A prosthetic thumb is driven by a lead screw whose crowned tip pushes toward the thumb's base pivot with up to 195 N; this piece must take that push and pass it to a 6.6 mm aluminium boss round the pivot, while thumb and boss turn 60 degrees against each other. With the pivot as origin and x along the thumb, the screw's tip stands at x 5.5, y -1.4. On the screw runs a brass nut 7 mm long, which slides along x, its flat side at y 1.14 and its far end between x 13.5 and 21; it has its own guide, so it must not be squeezed, but it may steady this piece lightly. A cable passes beyond y 4.7, and 4.3 mm is free along the pivot's axis, from the shoulder under the boss to the thumb's wall; the screw's axis lies 1.1 mm above that shoulder. Make 40 a year.

The push is a point contact from a crowned tip, so the face has to be hard. I laser-cut the plate from 4 mm stainless 420, drill its eye and harden it to HRC 50. The screw's tip spins on the cut edge, so I then stone that flat smooth; a raw laser edge would wear the tip.

The eye is 6.7 mm, which lets the 6.6 mm boss turn in it, and spreads the load over the soft aluminium. A flat at x = 5.5 meets the screw, with about 2 mm of steel between it and the eye.

The screw pushes 1.4 mm beside the pivot, so 195 N tries to turn the plate with 273 N mm. A tail reaching to x = 20 stops that by resting on the nut's side with up to 273 / 13.5 = 20 N while the thumb holds. When it lets go of a hard grip, the boss drags the plate the same way: with a friction of 0.2 in the greased eye that adds 0.2 × 195 × 3.3 = 129 N mm. The nut then takes at most 402 / 13.5 = 30 N, still light enough for a sliding nut. The tail's near edge lies at y = 1.47, which is 0.33 mm clear of the nut, so the plate can't squeeze the nut in its guide. At 2.5 mm wide, its back stays 0.7 mm from the cable.

The model, in OpenSCAD:

```openscad
// Thrust plate. Its origin is on the pivot's axis, with x along the thumb; z = 0 is its underside.

$fn = 96;
eps = 0.01;

THUMB_BOSS_D = 6.6;
MOTOR_AT = [23.5, -1.4, 1.1];
SPINDLE_L = 18;
NUT_SIZE = [7, 9.4, 6];
NUT_OFFSET = 5;
NUT_EDGE = 1.8;
NUT_PLAY = 0.06;
THRUST_PLATE_T = 4;
THRUST_PLATE_R = 4.5;
THRUST_PLATE_PLAY = 0.1;
THRUST_TAIL = [20, 2.5];
THRUST_TAIL_RELIEF = 0.3;  // the tail stands so far back from the flank of the nut's own guide, so that it can't squeeze the nut

NUT_W = NUT_SIZE[1] - NUT_PLAY;
GUIDE_Y = MOTOR_AT[1] - NUT_OFFSET - NUT_EDGE + NUT_W / 2;

face = MOTOR_AT[0] - SPINDLE_L;
y = MOTOR_AT[1];
end = THRUST_TAIL[0];
width = THRUST_TAIL[1];
edge = GUIDE_Y + NUT_SIZE[1] / 2 + THRUST_TAIL_RELIEF;
r = width / 2;

function positive_angle(a) = (a % 360 + 360) % 360;

// Direction from the wheels' centres to the belt's straight run from a to b.
function run_angle(a, b) =
    atan2(b[1] - a[1], b[0] - a[0])
    - acos((a[2] - b[2]) / norm([b[0] - a[0], b[1] - a[1]]));

// Points where the belt bends round a wheel: counter-clockwise, or clockwise in an inside corner.
function bend(before, wheel, after) =
    let (
        from = run_angle(before, wheel),
        to = run_angle(wheel, after),
        sweep = wheel[2] > 0 ? positive_angle(to - from) : -positive_angle(from - to),
        steps = max(2, ceil(abs(sweep) * $fn / 360))
    )
    [for (i = [0 : steps])
        let (a = from + sweep * i / steps)
        [wheel[0] + wheel[2] * cos(a), wheel[1] + wheel[2] * sin(a)]];

// The face inside a belt laid counter-clockwise round circles [x, y, radius]; a negative radius is an inside corner.
module belt(wheels) {
    n = len(wheels);
    polygon([for (i = [0 : n - 1])
        each bend(wheels[(i + n - 1) % n], wheels[i], wheels[(i + 1) % n])]);
}

difference() {
    linear_extrude(THRUST_PLATE_T)
        belt([
            [0, 0, THRUST_PLATE_R],
            [face - 1, y - 1, 1],
            [face + 0.5, edge - 0.5, -0.5],
            [end - r, edge + r, r],
            [face, edge + width + 2, -2]
        ]);
    translate([0, 0, -eps])
        cylinder(d = THUMB_BOSS_D + THRUST_PLATE_PLAY, h = THRUST_PLATE_T + 2 * eps);
}
```
